- Keeps liquid from a burst pump tube out of the case where the drive passes through the front panel.
- Datum: the output shaft's axis, y up.
- Sits in a 7 mm gap between the panel and a flat gearbox cover, which spans x ±41 and y -31 to 61.
- Through the gap pass a turning 13 mm shaft; four posts, 11.5 to 12 across, at (±32.5, 26) and (±32.5, -16); and three pads, 9.5 to 10 across, at (±23, 8) and (0, -24).
- Panel holes: 16 for the shaft, 12.3 for the posts.
- Free panel: 49 to either side, 46 below.
- The bearing behind the shaft opening has its own seals.
- Water, dilute ethanol; no pressure. 2,000 a year.

Several round members cross one gap, so a single soft sheet is simpler than separate rings. It is closed-cell foam, which does not soak up liquid, 10 mm thick and squeezed 30% to fill the 7 mm.

The post holes are 11 mm and the pad holes 9.5 mm, so the foam grips the posts and fits closely round the pads. The shaft's hole is 18 mm, which leaves 2.5 mm all round so that nothing rubs; liquid that gets in there meets the sealed bearing.

The outline is 97 × 81 mm with 15.5 mm corners, centred 1.5 mm above the axis. It reaches past the gearbox cover at the sides and below, so that about 10 mm of foam surrounds the outer holes and the sheet can be handled without tearing. Only about 2.5 mm beside the posts and 2 mm below the lowest pad is actually squeezed; these are its narrowest sealing lands. One stroke of a steel-rule die cuts it.

The model, in OpenSCAD:

```openscad
// Panel seal. Closed-cell foam, squeezed between gear cover and front panel; it shuts the holes of shaft and posts against spills.

$fn = 96;

BOSS_X = 32.5;
BOSS_UP = 26;
BOSS_DOWN = -16;
BOSSES = [[-BOSS_X, BOSS_UP], [BOSS_X, BOSS_DOWN], [BOSS_X, BOSS_UP], [-BOSS_X, BOSS_DOWN]];
POST_D = 12;
PAD_D = 10;
PADS = [[23, 8], [-23, 8], [0, -24]];
SEAL_SIZE = [97, 81];
SEAL_UP = 1.5;
SEAL_T = 10;
SEAL_BORE = 18;
SEAL_R = 15.5;
eps = 0.01;

// Cylinders along z.
module rod(d, z0, z1, at = [[0, 0]]) {
    for (p = at)
        translate([p[0], p[1], min(z0, z1)])
            cylinder(d = d, h = abs(z1 - z0));
}

difference() {
    translate([0, SEAL_UP, 0])
        linear_extrude(SEAL_T)
            offset(r = SEAL_R)
                square([SEAL_SIZE[0] - 2 * SEAL_R, SEAL_SIZE[1] - 2 * SEAL_R], center = true);
    rod(SEAL_BORE, -eps, SEAL_T + eps);
    rod(POST_D - 1, -eps, SEAL_T + eps, BOSSES);
    rod(PAD_D - 0.5, -eps, SEAL_T + eps, PADS);
}
```
